This housing closes the rear of a small rotary module, carries the shaft's rear bearing and shelters the encoder. Heights z run along the axis from the tool face; x points to the connectors.

- Outside: z 102 to 144, x -30 to 38, y ±30, flush with the motor housing.
- Motor housing: bore 52 x 2 mm at z 102, 3 mm dowel at x 33, M4 threads 5 mm inside the corners.
- Bearing 17 x 26 x 5 mm at z 92 to 97, 140 N radial; its outer ring must slide, pushed by a wave spring 1 mm high.
- The motor's winding surrounds it, 33.2 mm inside, up to z 97.
- Turning lock nut: 19.8 mm, up to z 102.5.
- Encoder: 36 mm, z 108 to 138; its bracket takes M2.5 screws at y ±21.3, z 107.5.
- M12 plug through +x at y -7, z 125.5, with two M3 screws 20 mm apart along z.
- Lid 4 mm thick, four M3 on 36 x 48 mm around x 4.
- IP54; 400 a year.

Rear bearing and encoder share one piece, so no extra bearing shield is needed. It is milled from 6061-T6 bar, with spigot and bearing seat cut in one set-up.

A 32 mm hub reaches forward to z 91.5, inside the winding, with 0.6 mm of air around it. It leaves 3 mm of wall around the 26 mm seat, in which the outer ring slides. The seat ends at z 98, which gives the wave spring its 1 mm. Behind it, a 20.6 mm lip clears the turning nut by 0.4 mm a side.

The encoder's room is a 48 mm circle joined to a rectangle that runs toward the connector, where wires and plug need space. That wall is 2.5 mm thick. Two pads stay at z 107.5 for the bracket's feet.

For IP54, a groove 1.15 mm deep squeezes a 1.5 mm O-ring by 23 % at the front joint. The lid has a milled seat at z 139.6, which leaves 0.4 mm for a gasket.

The model, in CadQuery:

```python
"""Encoder housing."""

import math
import cadquery as cq

BACK_X, CONNECTOR_X, WIDTH, CORNER_R = -30, 38, 60, 3
SIDE_Y, MID_X = WIDTH / 2, (BACK_X + CONNECTOR_X) / 2
REAR_JOINT_Z = 102
LENGTH = 144
EDGE = 0.2
LEAD_IN = 0.4
PILOT_D = 52
SPIGOT_H = 1.8
PILOT_PLAY = 0.03
HUB_D = 32
RING_GROOVE_W = 2
RING_GROOVE_DEPTH = 1.15
RING_R = 28
DOWEL_D = 3
DOWEL_L = 6
REAR_DOWEL_X = 33
DOWEL_FREE = DOWEL_D + 0.02
REAR_SCREW_INSET = 5
CENTRING_D = 8
CENTRING_DEPTH = 2.6
REAR_WASHER_T = 0.5
BEARING_D = 26
REAR_BEARING_Z = 92
REAR_BEARING_W = 5
SPRING_GAP = 1
REAR_HUB_Z, LIP_BORE_D, NUT_ROOM_D, NUT_ROOM_Z = 91.5, 20.6, 23.5, 100.5
WELL_Z, FLOOR_Z, ROOM_R, ROOM_X, ROOM_BACK_X, ROOM_Y, ROOM_CORNER_R = 104, 107.5, 24, 35.5, -27, 19, 4.2
BRACKET_PAD_R = 6
FOOT_SCREW_Y = 21.3
COVER_T = 4
COVER_GASKET_T = 0.5
COVER_SQUEEZE = 0.1
COVER_SEAT_Z = LENGTH - COVER_T - COVER_GASKET_T + COVER_SQUEEZE
COVER_RIM, COVER_RIM_X, POST, POST_R, COVER_R = 1.5, 1, 10, 4.5, 3.2
COVER_SCREW_PITCH = (36, 48)
REAR_BORE_DEPTH = CENTRING_DEPTH + 4 + REAR_WASHER_T  # these bores centre a rear adapter plate, which longer corner screws then hold
GROOVE_W, GROOVE_DEPTH, GROOVE_PITCH, GROOVE_MARGIN, GROOVE_RUNOUT_R = 2.5, 0.5, 6, 3, 10
M12_AT = (-7, 125.5)
M12_SCREWS = 20
PITCH = {2: 0.4, 2.5: 0.45, 3: 0.5, 4: 0.7, 5: 0.8}
UP = (0, 0, 1)
DOWN = (0, 0, -1)
INWARD = (-1, 0, 0)

POINT_ANGLE = 140
POINT = 0.5 / math.tan(math.radians(POINT_ANGLE / 2))  # a drill point's length for each mm of diameter


def turned(profile):
    """Revolves a profile of (radius, z) points about the Z axis."""
    return cq.Workplane("XZ").polyline(profile).close().revolve(360, (0, 0, 0), (0, 1, 0))


def hole(at, along, d, depth, mouth=0, tap=0, tap_depth=0, ream_depth=0, flat=False):
    """A hole from the point `at` on a face. Depths are of the full diameter; mouth is that of its 90 degree countersink."""
    drill = round(d - 0.2, 1) if ream_depth else d
    top, step = tap or d, tap_depth or ream_depth
    profile = [(0, 0), (mouth / 2, 0), (top / 2, (mouth - top) / 2)] if mouth else [(0, 0), (top / 2, 0)]
    if step:
        profile += [(top / 2, step), (drill / 2, step)]
    profile += [(drill / 2, depth), (0, depth + (0 if flat else POINT * drill))]
    return turned(profile).val().moved(cq.Location(cq.Plane(origin=at, normal=along)))


def tapped(at, along, size, thread, depth, mouth=None):
    return hole(at, along, round(size - PITCH[size], 2), depth, size + 0.4 if mouth is None else mouth, size, thread)


def reamed(at, along, d, depth):
    return hole(at, along, d, depth + 0.6, d + 0.6, ream_depth=depth)


def corners(inset):
    return [(x, y) for x in (BACK_X + inset, CONNECTOR_X - inset) for y in (inset - SIDE_Y, SIDE_Y - inset)]


def square(centre, across, high):
    return [(centre[0] + i * across / 2, centre[1] + j * high / 2) for i in (-1, 1) for j in (-1, 1)]


REAR_SCREWS = corners(REAR_SCREW_INSET)
COVER_SCREWS = square((MID_X, 0), *COVER_SCREW_PITCH)
M12_SCREW_SPOTS = [(M12_AT[0], M12_AT[1] + s * M12_SCREWS / 2) for s in (1, -1)]
GROOVES_X = [MID_X + k * GROOVE_PITCH for k in (1, 0, -1)]
GROOVE_RUNOUT = math.sqrt(GROOVE_RUNOUT_R ** 2 - (GROOVE_RUNOUT_R - GROOVE_DEPTH) ** 2)
GROOVE_ENDS_Z = (REAR_JOINT_Z + GROOVE_MARGIN + GROOVE_RUNOUT, LENGTH - GROOVE_MARGIN - GROOVE_RUNOUT)
NUT_Z = REAR_BEARING_Z + REAR_BEARING_W
SPIGOT_D = PILOT_D - PILOT_PLAY
SINK_M3 = 6.8  # countersink for ISO 10642 M3
SHIELD_HOLES = [
    *(hole((x, y, REAR_JOINT_Z), UP, 4.5, LENGTH - REAR_JOINT_Z - REAR_BORE_DEPTH + 0.5) for x, y in REAR_SCREWS),
    reamed((REAR_DOWEL_X, 0, REAR_JOINT_Z), UP, DOWEL_FREE, DOWEL_L / 2 + 0.3),
    *(tapped((0, s * FOOT_SCREW_Y, REAR_JOINT_Z - SPIGOT_H), UP, 2.5, 8.5, 9.5, 0) for s in (1, -1))]
REAR_BORES = [hole((x, y, LENGTH), DOWN, CENTRING_D, REAR_BORE_DEPTH, flat=True) for x, y in REAR_SCREWS]
COVER_SEAT_HOLES = [tapped((x, y, COVER_SEAT_Z), DOWN, 3, 6.8, 8.3) for x, y in COVER_SCREWS]
M12_WALL_HOLES = [hole((CONNECTOR_X, *M12_AT), INWARD, 12.2, 3), *(hole((CONNECTOR_X, *p), INWARD, 3.4, 3, SINK_M3) for p in M12_SCREW_SPOTS)]


def encoder_room():
    height = COVER_SEAT_Z - FLOOR_Z
    return (
        cq.Workplane("XY", origin=((ROOM_BACK_X + ROOM_X) / 2, 0, FLOOR_Z))
        .rect(ROOM_X - ROOM_BACK_X, 2 * ROOM_Y)
        .extrude(height)
        .edges("|Z")
        .fillet(ROOM_CORNER_R)
        .union(cq.Workplane("XY", origin=(0, 0, FLOOR_Z)).circle(ROOM_R).extrude(height))
    )


def encoder_well():
    """Room under the encoder's bracket, with a pad left for each of its feet."""
    floor = cq.Workplane("XY", origin=(0, 0, WELL_Z))
    pads = floor.pushPoints([(0, s * ROOM_R) for s in (1, -1)]).circle(BRACKET_PAD_R).extrude(FLOOR_Z - WELL_Z)
    return (
        floor.circle(ROOM_R)
        .extrude(FLOOR_Z - WELL_Z)
        .cut(pads)
        .edges("|Z")
        .filter(lambda e: abs(e.Center().x) > 1 and abs(e.Center().y) > ROOM_R - 2)
        .fillet(ROOM_CORNER_R)
    )


def cover_recess():
    x0, x1, y = BACK_X + COVER_RIM, CONNECTOR_X - COVER_RIM_X, SIDE_Y - COVER_RIM
    height = LENGTH - COVER_SEAT_Z
    posts = (
        cq.Workplane("XY", origin=(0, 0, COVER_SEAT_Z))
        .pushPoints(corners(0))
        .rect(2 * POST, 2 * POST)
        .extrude(height)
        .edges("|Z")
        .fillet(POST_R)
    )
    return (
        cq.Workplane("XY", origin=((x0 + x1) / 2, 0, COVER_SEAT_Z))
        .rect(x1 - x0, 2 * y)
        .extrude(height)
        .cut(posts)
        .edges("|Z")
        .filter(lambda e: min(e.Center().x - x0, x1 - e.Center().x, y - abs(e.Center().y)) < 0.01)
        .fillet(COVER_R)
    )


def ring(r0, r1, z0, z1):
    return [(r0, z0), (r1, z0), (r1, z1), (r0, z1)]


def make_encoder_housing():
    z0, spigot_z, seat = REAR_JOINT_Z, REAR_JOINT_Z - SPIGOT_H, BEARING_D / 2
    housing = (
        cq.Workplane("XY", origin=(MID_X, 0, z0))
        .rect(CONNECTOR_X - BACK_X, WIDTH)
        .extrude(LENGTH - z0)
        .edges("|Z")
        .fillet(CORNER_R)
        .faces("|Z")
        .edges()
        .chamfer(EDGE)
    )
    housing = housing.union(turned([
        (0, REAR_HUB_Z), (HUB_D / 2 - LEAD_IN, REAR_HUB_Z), (HUB_D / 2, REAR_HUB_Z + LEAD_IN), (HUB_D / 2, spigot_z),
        (SPIGOT_D / 2 - LEAD_IN, spigot_z), (SPIGOT_D / 2, spigot_z + LEAD_IN), (SPIGOT_D / 2, z0), (0, z0)]))
    housing = housing.cut(turned([
        (0, REAR_HUB_Z), (seat + LEAD_IN, REAR_HUB_Z), (seat, REAR_HUB_Z + LEAD_IN), (seat, NUT_Z + SPRING_GAP), (LIP_BORE_D / 2, NUT_Z + SPRING_GAP),
        (LIP_BORE_D / 2, NUT_ROOM_Z), (NUT_ROOM_D / 2, NUT_ROOM_Z), (NUT_ROOM_D / 2, WELL_Z), (0, WELL_Z)]))
    housing = housing.cut(turned(ring(RING_R - RING_GROOVE_W / 2, RING_R + RING_GROOVE_W / 2, z0, z0 + RING_GROOVE_DEPTH)))
    housing = housing.cut(encoder_well()).cut(encoder_room()).cut(cover_recess())
    for x in GROOVES_X:
        housing = housing.cut(
            cq.Workplane("YZ", origin=(x, 0, 0))
            .pushPoints([(s * (SIDE_Y - GROOVE_DEPTH + GROOVE_RUNOUT_R), sum(GROOVE_ENDS_Z) / 2) for s in (1, -1)])
            .slot2D(GROOVE_ENDS_Z[1] - GROOVE_ENDS_Z[0] + 2 * GROOVE_RUNOUT_R, 2 * GROOVE_RUNOUT_R, 90)
            .extrude(GROOVE_W / 2, both=True)
        )
    for tool in SHIELD_HOLES + REAR_BORES + COVER_SEAT_HOLES + M12_WALL_HOLES:
        housing = housing.cut(tool)
    return housing


result = make_encoder_housing()
```
